- Turns the air of a 350 mm axial fan forward to an outlet, and closes the duct above it.
- Datum: y = 0 at the cabinet's front, z = 0 at the floor, x = 0 at the middle.
- Fan: centre at y = 240, z = 1,524. Air leaves at 12.6 m/s, leaning forward 40° from the vertical.
- Rear support: a level flange, top at z = 1,668, y = 412 to 427, with rivet holes at y = 420, x = 0 and ±220. A foam-lined panel presses on the rear edge at y = 427.
- Front support: the rear face of an upright sheet at y = 28, with rivet holes at z = 1,813, x = 0 and ±220. Its outlet opening ends at z = 1,791.5.
- Side walls: inner faces at x = ±298.
- Damp air, cold or up to 80 °C.
- 300 a year.

The air has 50° left to turn. The push is small: 1.23 kg/s × 12.6 m/s × 2 sin 25° = 13 N. Sheet of 1 mm carries that, and galvanised DX51D stands the damp without paint.

A smooth curve would need rolling between two flat ends. I fold facets instead, with five straight bends on a press brake. From the rear, the slopes are about 38, 26, 15 and 4°, so the air is turned in small steps until it runs almost level. At the front the sheet passes 8 mm above the outlet's opening and does not mask it.

Each end finishes in a flat foot with three 3.4 mm holes for 3.2 mm rivets: one lies on the rear flange, the other stands up against the front sheet. The rear foot runs out to y = 427, where the foam seals on its edge. At 594 mm wide, it drops in with 1 mm a side.

The model, in CadQuery:

```python
"""Deflector.

The origin is the middle of the rear edge, at half the sheet's thickness: y = 427, z = 1,668.7 from the brief's datum.
The axes point the same way as the brief's.
"""

from math import radians, tan
import cadquery as cq

W = 600
D = 430
T = 1
R = 1
INNER_X = W / 2 - 2 * T
SIDE_Y = (26, D - T)
RIVET_HOLE = 3.4
SLOPE, FAN_Y, FAN_Z = 40, 240, 1524
PLATE_Y = (52, 412)
FRAME_Y = SIDE_Y[0] + T
PLATE_TOP = FAN_Z + (PLATE_Y[1] - FAN_Y) * tan(radians(SLOPE))
DEFLECTOR = ((427, PLATE_TOP + 0.4), (408, PLATE_TOP + 0.4), (340, 1722), (250, 1765), (150, 1791), (28.5, 1800), (28.5, 1822))


def bent(path, width, radius=R):
    """Sheet bent along a centre line in y and z, and centred on x = 0."""
    line = cq.Wire.makePolygon([cq.Vector(0, y, z) for y, z in path]).fillet(radius + T / 2)
    return cq.Workplane("XZ", origin=(0, *path[0])).rect(width, T).sweep(line)


def rivet_holes(plane, origin):
    """Cutters for a row of three rivets."""
    return (
        cq.Workplane(plane, origin=origin)
        .rarray(220, 1, 3, 1)
        .circle(RIVET_HOLE / 2)
        .extrude(5, both=True)
    )


y0, z0 = DEFLECTOR[0]
deflector = (
    bent([(y - y0, z - z0) for y, z in DEFLECTOR], 2 * INNER_X - 2)
    .cut(rivet_holes("XY", (0, 420 - y0, 0)))
    .cut(rivet_holes("XZ", (0, FRAME_Y - y0, 1813 - z0)))
)

result = deflector
```
